Between a horizontal swing arm and the tray above it, one leaning strut carries everything. Zero is where its axis meets the axis of the arm, a 20 mm round tube cut at the elbow to half the angle between them. The strut leans 21° from the vertical, back over the arm, and ends under a flat, level steel plate at a height of 181 mm. Both joints are welded, and a 5 mm hole in the arm vents both tubes. A load of 50 N may sit on the tray's far corner, 329 mm sideways from the strut's top. The tray is swung by hand many times a shift, in a dry workshop. We need 50 a year.

The load's moment is 50 x 0.329 = 16.5 N·m, and it can come from any side as things are put down, so a round tube suits it. At 20 mm outside it matches the arm, and the two mitred ends meet on the same oval.

With a 3 mm wall the section modulus is 597 mm³ and the stress 28 MPa. That is low for S355, which leaves room for the welds at both ends, where repeated swinging and loading would start a crack. The wall is also thick enough to weld without burning through.

The axis is 181/cos 21° = 194 mm long. The lower end is cut at 55.5° from square, half of 90° + 21°, and the upper end at 21° so that it lies flat under the plate. Two saw cuts make the part.

The part in CadQuery (millimetres):

```python
"""Tray riser, drawn upright: z runs along its own axis from where that meets the arm's, and the arm lies on the +y side."""

from math import cos, radians, tan
import cadquery as cq

TUBE_D = 20
ARM_LEAN = 21
TRAY_Z = 185
ARM_WALL = 3
MOUNT_T = 4


def lean(height, degrees):
    return height * tan(radians(degrees))


ARM_MITRE = (90 + ARM_LEAN) / 2
RISER_L = (TRAY_Z - MOUNT_T) / cos(radians(ARM_LEAN))
length = RISER_L
start = ARM_MITRE
end = ARM_LEAN

tube = (
    cq.Workplane("XY", origin=(0, 0, -TUBE_D))
    .circle(TUBE_D / 2)
    .circle(TUBE_D / 2 - ARM_WALL)
    .extrude(length + 2 * TUBE_D)
)

# side view between the two mitres
between = (
    cq.Workplane("YZ")
    .polyline(
        [
            (-TUBE_D, -lean(TUBE_D, start)),
            (TUBE_D, lean(TUBE_D, start)),
            (TUBE_D, length + lean(TUBE_D, end)),
            (-TUBE_D, length - lean(TUBE_D, end)),
        ]
    )
    .close()
    .extrude(TUBE_D, both=True)
)

result = tube.intersect(between)
```
